- Joins a hydraulic cylinder's clevis to a steel lug on a digger's arm. Five on each machine, 5,000 a year.
- The clevis is bought: 62 mm wide over its cheeks, with a 22 mm gap and 24 mm bores.
- The lug between them is 20 mm thick, also bored 24 mm.
- The cylinder pushes with 49.9 kN and pulls with 34.5 kN, thousands of times, while the joint rocks.
- It must go in from one side, stay in under vibration and come out with hand tools.
- Rain, mud and grit.

Shear is no trouble: 49.9 kN over two sections of 441 mm² is 57 MPa. Bending decides the steel. Half the force acts 16 mm from the middle of the lug's half, so 25 kN × 16 mm on a 23.7 mm pin gives about 305 MPa. Ordinary structural steel would be close to yield, so the pin is 42CrMo4, turned, hardened and zinc plated.

At 23.7 mm it has 0.3 mm of play in the 24 mm bores. A 30 mm head, 8 mm thick, stops it at one side. At the other it passes the 62 mm clevis with room for a 4 mm washer and a 5 mm split pin, which can be pulled with pliers.

The cross hole's centre is 10 mm from the end, so metal remains beyond it, clear of the 3 mm lead-in that helps the pin find the lug.

The part in CadQuery (millimetres):

```python
"""Clevis pin."""

import cadquery as cq

PIN_D, PIN_HEAD = 24, 30
PIN_PLAY = 0.3
WASHER_PLAY = 0.7
HEAD_H = 8
WASHER_T = 4
SPLIT_D = 5
PIN_TAIL = 10
CLEVIS_W = 62
SPLIT_AT = WASHER_PLAY + WASHER_T + SPLIT_D / 2  # from the far face to the split pin

r, head = PIN_D - PIN_PLAY, PIN_HEAD
end = -CLEVIS_W - SPLIT_AT - PIN_TAIL
profile = [(r / 2 - 2, end), (r / 2, end + 3), (r / 2, 0), (head / 2, 0), (head / 2, HEAD_H - 1), (head / 2 - 1, HEAD_H)]

split_hole = (
    cq.Workplane("YZ", origin=(0, 0, -CLEVIS_W - SPLIT_AT))
    .circle(SPLIT_D / 2)
    .extrude(PIN_D, both=True)
)

result = (
    cq.Workplane("XZ")
    .polyline([(0, end), *profile, (0, HEAD_H)])
    .close()
    .revolve(360, (0, 0, 0), (0, 1, 0))
    .cut(split_hole)
)
```
